- Fixed pivot for the steering crank of a small robot.
- Heights from the floor. It stands on a 3 mm nylon plate whose top is at 33 mm. The plate has a countersunk hole for an M3 screw from below, 8 mm long.
- The nylon crank has a 6.25 mm bore, fills 37.2 to 47.2 mm, and turns 28° each way. It needs a face to stand on.
- Above it, from 47.5 mm up, a nylon hanger with a 6.15 mm bore steadies the post. A drive shaft passes overhead, so stay below 53 mm.
- Load: 180 N sideways at 47.5 mm height, with the servo stalled at 2 N m on a 20 mm lever.
- Wet grit.
- 80 a year; the second post in each robot holds a crank that doesn't turn.

The post is a 6 mm journal on a 14 mm foot. The foot is 4 mm high. It spreads the screw's pull over the nylon plate, and its upper face at 37 mm is the one on which the crank stands.

The journal ends at 52.5 mm, 5 mm up inside the hanger, so the post is held at both ends. Even if the hanger gave no help, 180 N at 10.5 mm above the foot would bend it to only 95 MPa where the thread hollows it, which 303 stainless bears. Steel running in a nylon bore needs no bush at this slow swing, and stainless doesn't rust in the grit.

Everything lies on one axis, so it is a single turning. The M3 thread is 6.5 mm deep for the 5 mm of screw that reaches it. A 0.6 mm chamfer at the top finds the hanger's bore from below.

The part in FreeCAD (millimetres):

```python
"""Crank post."""

import FreeCAD as App
import Part
from FreeCAD import Vector

SKID_Z = 30
SKID_T = 3
CRANK_SEAT = 37
CRANK_JOURNAL = 6
CRANK_THREAD = 6.5
CRANK_TOP = 52.5
CRANK_POST = [(14, SKID_Z + SKID_T), (14, CRANK_SEAT), (CRANK_JOURNAL, CRANK_SEAT), (CRANK_JOURNAL, CRANK_TOP - 0.6), (CRANK_JOURNAL - 1.2, CRANK_TOP)]


def turned(points):
    """A solid of revolution about the z axis, through (diameter, z) corners."""
    half = [(0, points[0][1]), *[(d / 2, z) for d, z in points if d], (0, points[-1][1])]
    corners = [Vector(r, 0, z) for r, z in half]
    section = Part.Face(Part.makePolygon(corners + corners[:1]))
    return section.revolve(Vector(0, 0, 0), Vector(0, 0, 1), 360)


def drilled(d, z, depth, way=-1):
    """A drilled hole on the z axis, with the point of a 118 degree drill."""
    return turned([(d, z), (d, z + way * depth), (0, z + way * (depth + 0.3 * d))])


post = turned(CRANK_POST)
post = post.cut(drilled(2.5, CRANK_POST[0][1], CRANK_THREAD + 2, 1))
post = post.cut(Part.makeCylinder(3 / 2, CRANK_THREAD, Vector(0, 0, CRANK_POST[0][1])))

result = post.removeSplitter()
Part.show(result)
```
